Each outer wing panel of a drone ends in front of its elevon at this spar, which also carries the elevon's outer hinge. Two per aircraft, 600 a year.

x forward, y outboard from the centreline, z up from the chord plane, mm.

- Hinge line: x = 15.5 − 0.0875 y.
- Elevon nose radius and wing half thickness on that line: 10, 8, 5.5, 5 at y 257, 387, 552, 606. Skin and glue take 0.7. The nose must turn freely.
- Inner end: nacelle beam at y 264, with a pocket 3.9 × 8.4, 3.2 deep, at x 6.8, turned 9° to the span.
- A rib's tongue, 4 × 8 and 3 long, enters from the front at y 301.
- The tip bar's tongue, 3 × 4 and 5 long, enters at y 611.5, x −28.6.
- Hinge at y 564: a 1.5 rod in an elevon fork 9 wide, which needs 2 of float each way.
- Hinge load about 5 N.

The spar is long, thin and lightly loaded, so weight and a good glue face for the skins decide its shape. I make it 7 mm wide and hollow it from the front. That leaves a C section with a 1.6 mm rear web and 1.6 mm flanges under both skins. It stays solid at the rib and from y 552 outward, where the hinge and the tip joint are.

The rear face follows the elevon's nose at 1 mm.

The hinge lug is 5 mm wide, which gives the fork its 2 mm of float on each side. Its hole is 1.55 mm for the rod, and it is drilled in a jig because a sintered hole is not exact enough. One mouth is widened so that the rod finds it.

Everything is symmetrical about the chord plane. Turned over, the same PA12 piece fits the other wing.

CAD program (build123d, mm):

```python
"""Outer rear spar. It is built in the brief's axes; the result's origin then lies on the hinge line at y 264 (x -7.6), with y outboard along that line."""

import functools
import math
from build123d import *

WING_SKIN = 0.5
WING_BOND = 0.2
TENON_FIT, TENON_TIP = 0.2, 0.4  # glue line round a sintered tenon, and its lead-in
LEAD_IN = 0.5
WING = [(44, 150, -78, 14.5, 12), (257, 139, -98, 12.5, 10), (387, 114, -55, 10.5, 8), (552, 82, -74, 7.5, 5.5), (606, 29, -81, 6, 5), (621, 8, -83, 5.5, 4.8), (625, -14, -83, 2.5, 2.2)]
WING_EDGE = 1  # half thickness of the trailing edge
REAR_SPAR_WIDTH = (14, 7)  # inner and outer panel
JOINT_RIB = (250, 264)
OUTER_SPAR_X = 58
OUTER_SPAR_SWEEP = 9
CROSS_RIB_Y = 301
FLANGE = 1.6  # of spars and ribs
TIP_ROD_Y = 616
HINGE_X, HINGE_SWEEP = 15.5, 5
HINGE_Y = (76, 257, 564)
LUG_WIDTH = 5
HINGE_BORE = 1.55


def at(point, z_dir=(0, 0, 1), x_dir=None):
    return Location(Plane(point, x_dir, z_dir) if x_dir else Plane(point, z_dir=z_dir))


AHEAD = (1, 0, 0)
AFT = (-1, 0, 0)
LEFT = (0, 1, 0)
RIGHT = (0, -1, 0)


def hinge_x(y):
    return HINGE_X - y * math.tan(math.radians(HINGE_SWEEP))


def hinge(y):
    """A place on the elevon's axis: y runs along the axis, x ahead."""
    return Pos(hinge_x(y), y) * Rot(0, 0, HINGE_SWEEP)


def station(y, rows=WING):
    a, b = next(((a, b) for a, b in zip(rows, rows[1:]) if y <= b[0]), rows[-2:])
    return tuple(u + (v - u) * (y - a[0]) / (b[0] - a[0]) for u, v in zip(a, b))


def hip(y):
    return station(y)[4]


def block(x, y, z, r=0, mode=Mode.ADD, place=Location()):
    """A box between three pairs of limits; r rounds its upright edges."""
    (x0, x1), (y0, y1), (z0, z1) = sorted(x), sorted(y), sorted(z)
    plane = Plane(place * Pos((x0 + x1) / 2, (y0 + y1) / 2, z0))
    with BuildSketch(plane) as outline:
        RectangleRounded(x1 - x0, y1 - y0, r) if r else Rectangle(x1 - x0, y1 - y0)
    return extrude(outline.sketch, amount=z1 - z0, dir=plane.z_dir, mode=mode)


def prism(points, span, plane=Plane.XY, r=0, mode=Mode.ADD):
    """A polygon on a plane, drawn along the plane's normal between two limits."""
    with BuildSketch(plane.offset(span[0])) as outline:
        Polygon(*points, align=None)
        if r:
            fillet(outline.vertices(), r)
    return extrude(outline.sketch, amount=span[1] - span[0], dir=plane.z_dir, mode=mode)


def posts(places, d, span, mode=Mode.ADD):
    """A cylinder along the z axis of each place, between two limits."""
    with Locations(*[p * Pos(0, 0, sum(span) / 2) for p in places]):
        Cylinder(d / 2, abs(span[1] - span[0]), mode=mode)


def holes(places, d, span):
    posts(places, d, span, Mode.SUBTRACT)


def lead_ins(places, d, width=LEAD_IN, depth=LEAD_IN):
    """Widens the mouth of a hole that runs along the z axis of each place."""
    with Locations(*[p * Pos(0, 0, depth / 2) for p in places]):
        Cone(d / 2 + width, d / 2, depth, mode=Mode.SUBTRACT)


def tenons(*joints):
    """Each joint is a place that looks into the other piece, the tenon's two sizes, and its depth."""
    for place, (width, height), depth in joints:
        block(span(width / 2), span(height / 2), (-1, depth - TENON_TIP), place=place)
        with BuildSketch(Plane(place).offset(depth - TENON_TIP)) as tip:
            Rectangle(width, height)
        extrude(tip.sketch, amount=TENON_TIP, dir=Plane(place).z_dir, taper=45)


def mortises(*joints):
    for place, (width, height), depth in joints:
        block(span(width / 2 + TENON_FIT), span(height / 2 + TENON_FIT), (-1, depth + TENON_FIT), mode=Mode.SUBTRACT, place=place)


def span(half):
    return (-half, half)


CUT, CLIP = Mode.SUBTRACT, Mode.INTERSECT


def foil(y, nose, tail, crest, half, hip_x, edge):
    """A symmetric wing section: curved from the nose to the hip, straight from there to a blunt tail."""
    run = nose - hip_x
    top = [(hip_x + run * along, z) for along, z in ((0, half), (0.25, half + (crest - half) * 0.7), (0.5, crest), (0.72, crest * 0.92), (0.9, crest * 0.64), (0.98, crest * 0.3))]
    points = [Vector(x, y, z) for x, z in top + [(nose, 0)] + [(x, -z) for x, z in top[::-1]]]
    curve = Edge.make_spline(points, parameters=[0, 2.5, 5, 7.2, 9.1, 10.3, 11, 11.7, 12.9, 14.8, 17, 19.5, 22])
    return Wire([curve, *Wire.make_polygon([points[-1], (tail, y, -edge), (tail, y, edge), points[0]], close=False).edges()])


def subdivided(rows, step):
    return [tuple(u + (v - u) * k / n for u, v in zip(a, b)) for a, b in zip(rows, rows[1:]) for n in [math.ceil((b[0] - a[0]) / step)] for k in range(n)] + [rows[-1]]


def corner_drop(slope):
    """How far an inner corner lies under the outer one, in walls, where a sloping wall meets an upright end."""
    return math.hypot(1, slope) - slope


def lifting_body(rows, hip_x, edge, inset, skin=0):
    """A wing or fin through its stations, less an inset. What lies under the skin keeps further from a swept edge."""
    sweeps = [math.hypot(1, (b[1] - a[1]) / (b[0] - a[0])) for a, b in zip(rows, rows[1:])]
    leans = [min(max(sweeps[max(k - 1, 0):k + 1]), 3) if inset > skin else 1 for k in range(len(rows))]
    ends = [-inset, *[0] * (len(rows) - 2), -inset]
    drops = [*[inset] * (len(rows) - 1), inset * corner_drop((rows[-2][3] - rows[-1][3]) / (rows[-1][0] - rows[-2][0]))]
    rows = [(y + end, nose - inset * lean, tail + inset, crest - drop, half - drop, hip_x(y, nose, tail)) for (y, nose, tail, crest, half), lean, end, drop in zip(rows, leans, ends, drops)]
    return Solid.make_loft([foil(*row, max(edge - inset, 0.1)) for row in subdivided(rows, 75)], ruled=True)


@functools.cache
def wing_body(inset=0.0):
    return lifting_body(WING if inset < 1 else WING[:-1], lambda y, nose, tail: min(hinge_x(y), nose - 20), WING_EDGE, inset)


WING_ROOM = WING_SKIN + WING_BOND
DEEP = span(16)


def lug_r(y):
    return min(hip(y) - 2, 5)


def rear_spar(ys, width, ahead=0):
    """Plan of the rear spar, which keeps 1 mm from the elevon's nose."""
    edge = [(hinge_x(y) + hip(y) + 1 + ahead, y) for y in ys]
    return edge + [(x + width, y) for x, y in edge[::-1]]


def hinge_lugs(ys):
    for y in ys:
        axis = [hinge(y) * Rot(-90, 0, 0)]
        block((0, hip(y) + 2 + FLANGE), span(LUG_WIDTH / 2), span(lug_r(y)), place=hinge(y))
        posts(axis, 2 * lug_r(y), span(LUG_WIDTH / 2))
        holes(axis, HINGE_BORE, span(LUG_WIDTH))
        lead_ins([axis[0] * Pos(0, 0, -LUG_WIDTH / 2)], HINGE_BORE)


def rear_spar_x(y, ahead):
    return hinge_x(y) + hip(y) + 1 + ahead


def outer_spar_x(y):
    return OUTER_SPAR_X - (y - JOINT_RIB[1]) * math.tan(math.radians(OUTER_SPAR_SWEEP))


def spanwise(x, y, way=LEFT):
    return at((x, y, 0), way, AHEAD)


def chordwise(x, y, way):
    return at((x, y, 0), way, LEFT)


TIP_RIB = (TIP_ROD_Y - 4.5, TIP_ROD_Y + 4.5)
KINKS = [row[0] for row in WING[2:4]]
OUTER_REAR_PLAN = rear_spar((JOINT_RIB[1], *KINKS, TIP_RIB[0]), REAR_SPAR_WIDTH[1])
OUTER_REAR_SPAR = hinge(JOINT_RIB[1])
OUTER_REAR_END = (Pos(rear_spar_x(JOINT_RIB[1], REAR_SPAR_WIDTH[1] / 2), JOINT_RIB[1]) * Rot(0, 0, OUTER_SPAR_SWEEP) * spanwise(0, 0, RIGHT), (3.5, 8), 3)
CROSS_RIB_ENDS = [(chordwise(rear_spar_x(CROSS_RIB_Y, REAR_SPAR_WIDTH[1]), CROSS_RIB_Y, AFT), (4, 8), 3), (chordwise(outer_spar_x(CROSS_RIB_Y) - 7, CROSS_RIB_Y, AHEAD), (4, 12), 5.5)]
TIP_BAR_ENDS = [(spanwise(x, TIP_RIB[0], RIGHT), (3, 4), 5) for x in (outer_spar_x(TIP_RIB[0]), rear_spar_x(TIP_RIB[0], REAR_SPAR_WIDTH[1] / 2))]


def channel(plan, plane=Plane.XY):
    """The room between a spar's flanges."""
    with BuildPart() as room:
        for points in plan:
            prism(points, DEEP, plane)
        add(wing_body(WING_ROOM + FLANGE), mode=CLIP)
    return room.part


def along(place, piece):
    """The piece with its axes along a swept member."""
    with BuildPart() as member:
        add(place.inverse() * piece)
    return member.part


room = channel([rear_spar(ys, REAR_SPAR_WIDTH[1], FLANGE) for ys in ((JOINT_RIB[1] + 3, CROSS_RIB_Y - 5), (CROSS_RIB_Y + 5, KINKS[0], HINGE_Y[2] - 12))])
with BuildPart() as spar:
    prism(OUTER_REAR_PLAN, DEEP)
    add(wing_body(WING_ROOM), mode=CLIP)
    add(room, mode=CUT)
    hinge_lugs(HINGE_Y[2:])
    tenons(OUTER_REAR_END)
    mortises(CROSS_RIB_ENDS[0], TIP_BAR_ENDS[1])

result = along(OUTER_REAR_SPAR, spar.part)
```
